On the outer face of a piezo drive a small steel block moves between two fixed plates. It hangs on leaves 0.15 mm thick, so a knock could ruin it. This part guards the middle of the block.

- Datum: centre of the drive's outer face, u along it.
- Recess across both plates: 22.6 x 5.8 mm, corners R2, 1 mm deep.
- Within u ±6.7 the surface below lies 1.45 mm deep. The block there moves outward by 0.14 mm in use and 0.3 at worst, and must never be touched.
- One M1.6 tapped hole, in one plate, at u -8.4.
- The plates shift slightly against each other with temperature and must not be tied together.
- Nothing may stand above the outer face.
- Vacuum, 80 °C bake. Yearly need: 100.

A flat strip that rests on both plates shields the block without loading it. It measures 22.3 x 5.5 mm, 0.15 less than the recess all round, and has about 4.4 mm of bearing at each end.

At 1 mm thick it lies flush with the outer face and 0.45 mm above the block, so 0.15 remains even at the worst movement of 0.3.

Only one end is screwed. The other lies loose in the recess, and the plates can shift without pulling on each other through the strip. The 90° countersink is 3.6 mm wide for a 3 mm head, which brings the 1 mm high head flush with the surface.

Stainless 304 sheet is clean in vacuum and needs no plating. The outline is laser-cut with rounded corners, the hole is drilled and countersunk in a jig, and tumbling takes off the burrs.

The part in OpenSCAD (millimetres):

```openscad
// Tab.

$fn = 96;

TAB_L = 22.3;
TAB_H = 5.5;
TAB_R = 1.85;
TAB_T = 1;
TAB_SCREW_U = -8.4;
TAB_HOLE = 2.2;
TAB_SINK = 3.6;

eps = 0.01;

module rectangle_rounded(l, h, r) {
    offset(r = r)
        square([l - 2 * r, h - 2 * r], center = true);
}

// Through hole with a 90 degree countersink, going down from z = 0
module countersink_hole(d, sink, depth) {
    translate([0, 0, -depth - eps])
        cylinder(d = d, h = depth + 2 * eps);

    sink_depth = (sink - d) / 2;
    translate([0, 0, -sink_depth])
        cylinder(r1 = d / 2, r2 = sink / 2 + eps, h = sink_depth + eps);
}

difference() {
    translate([0, 0, -TAB_T])
        linear_extrude(height = TAB_T)
            rectangle_rounded(TAB_L, TAB_H, TAB_R);

    translate([TAB_SCREW_U, 0, 0])
        countersink_hole(TAB_HOLE, TAB_SINK, TAB_T);
}
```
